An industrial robot stands on three points of a moving steel deck, and each needs a support that brings the robot's M24 bolt and 30 mm locating sleeve to the right place; 360 are needed a year. With the deck's top and the bolt's axis as datums, a fitting plate 5.5 mm thick, held by two M5 screws 35 mm to either side, lies between the support and the robot's base at 90 mm, while the 35 mm deck has a 40 mm bore 5 mm deep on the axis and four 18 mm holes on a 64 mm square, reached from below. In an emergency stop the robot pulls 94 kN on one support, whose bolt is preloaded to 230 kN and whose four deck screws, M16x60, to 400 kN together, and the base must not shift.

Preload is what keeps this joint from moving, so the support is a solid block, 100 mm square and 84.5 mm high. A welded stool would be springier and could settle.

The M24 thread runs 46 mm below the sleeve's recess. At 230 kN that is 230,000/(π × 24 × 46) = 66 MPa in shear, comfortable in S355. Four M16 screws from below, preloaded to 100 kN each, clamp the foot with 400 kN, so the 94 kN pull still leaves at least 306 kN. Through the 35 mm deck they reach 25 mm into threads 30 mm deep: 100,000/(π × 16 × 25) = 80 MPa in shear, which S355 bears too.

A pilot 4 mm high, 0.04 mm smaller than the deck's bore, sets the position. The recess on top, 30 mm across and 8 deep, takes the sleeve, and two M5 threads hold the fitting plate.

The block is sawn from square bar. Foot and pilot are milled first; top and recess are then cut true to them, so the bolt's axis stands square to the deck.

CAD program (build123d, mm):

```python
"""Pedestal. One point of the robot's three-point base: M24 on a 500 mm circle, with a recess for the locating sleeve."""

from collections import namedtuple
from build123d import *

UP = (0, 0, 1)
DOWN = (0, 0, -1)
SIDES = (-1, 1)
ON_FLOOR = (Align.CENTER, Align.CENTER, Align.MIN)
HANGING = (Align.CENTER, Align.CENTER, Align.MAX)
PITCH = {5: 0.8, 6: 1, 8: 1.25, 10: 1.5, 12: 1.75, 16: 2, 24: 3}
CLEAR = {5: 5.5, 6: 6.6, 8: 9, 10: 11, 12: 13.5, 16: 18}
LEAD_IN = 0.5
SEAT_H = 90
SEAT_T = 5.5
SEAT_SCREW = 35
PEDESTAL_W, PEDESTAL_H, PEDESTAL_BOLTS, PEDESTAL_PILOT = 100, SEAT_H - SEAT_T, 32, (40, 4)
ROBOT_BOLT, ROBOT_TAP, SLEEVE_RECESS = 24, 54, (30, 8)
Drilled = namedtuple("Drilled", "at along d depth tap pitch through")


def tapped(size, depth, points, along=DOWN, through=False, pitch=None):
    """Tapped holes: depth is that of the full thread."""
    pitch = pitch or PITCH[size]
    return [Drilled(p, along, round(size - pitch + 0.01, 1), depth, size, pitch, through) for p in points]


def plain(d, depth, points, along=DOWN):
    """Drilled holes through a wall of that depth."""
    return [Drilled(p, along, d, depth, None, None, True) for p in points]


def facing(at, way):
    """A place whose z axis points that way."""
    return Location(Plane(at, x_dir=(0, 1, 0) if way[0] else (1, 0, 0), z_dir=way))


def drill(holes):
    """Cuts a table of holes into the part being built; under a blind thread the core runs three pitches deeper."""
    for kind in dict.fromkeys(h[2:] for h in holes):
        d, depth, tap, pitch, through = kind
        with Locations(*[facing(h.at, [-v for v in h.along]) for h in holes if h[2:] == kind]):
            Cylinder((tap or d) / 2, depth, align=HANGING, mode=Mode.SUBTRACT)
            if not through:
                Cylinder(d / 2, depth + 3 * pitch, align=HANGING, mode=Mode.SUBTRACT)


def corners(x, y, z=None):
    return [(a * x, b * y) if z is None else (a * x, b * y, z) for a in SIDES for b in SIDES]


SEAT_HOLES = plain(CLEAR[5], SEAT_T, [(s * SEAT_SCREW, 0, SEAT_T) for s in SIDES])
PEDESTAL_FOOT_TAPS = tapped(16, 30, corners(PEDESTAL_BOLTS, PEDESTAL_BOLTS, 0), UP)
PEDESTAL_TOP_TAPS = tapped(ROBOT_BOLT, ROBOT_TAP, [(0, 0, PEDESTAL_H)]) + tapped(5, 13, [(*h.at[:2], PEDESTAL_H) for h in SEAT_HOLES])
PILOT_D = PEDESTAL_PILOT[0] - 0.04

with BuildPart() as part:
    Box(PEDESTAL_W, PEDESTAL_W, PEDESTAL_H, align=ON_FLOOR)
    Cylinder(PILOT_D / 2, PEDESTAL_PILOT[1], align=HANGING)
    chamfer(part.edges().sort_by(Axis.Z)[0], LEAD_IN)
    drill(plain(*SLEEVE_RECESS, [(0, 0, PEDESTAL_H)]))
    chamfer(part.edges().filter_by(GeomType.CIRCLE).sort_by(Axis.Z)[-1], LEAD_IN)
    drill(PEDESTAL_FOOT_TAPS + PEDESTAL_TOP_TAPS)

result = part.part
```
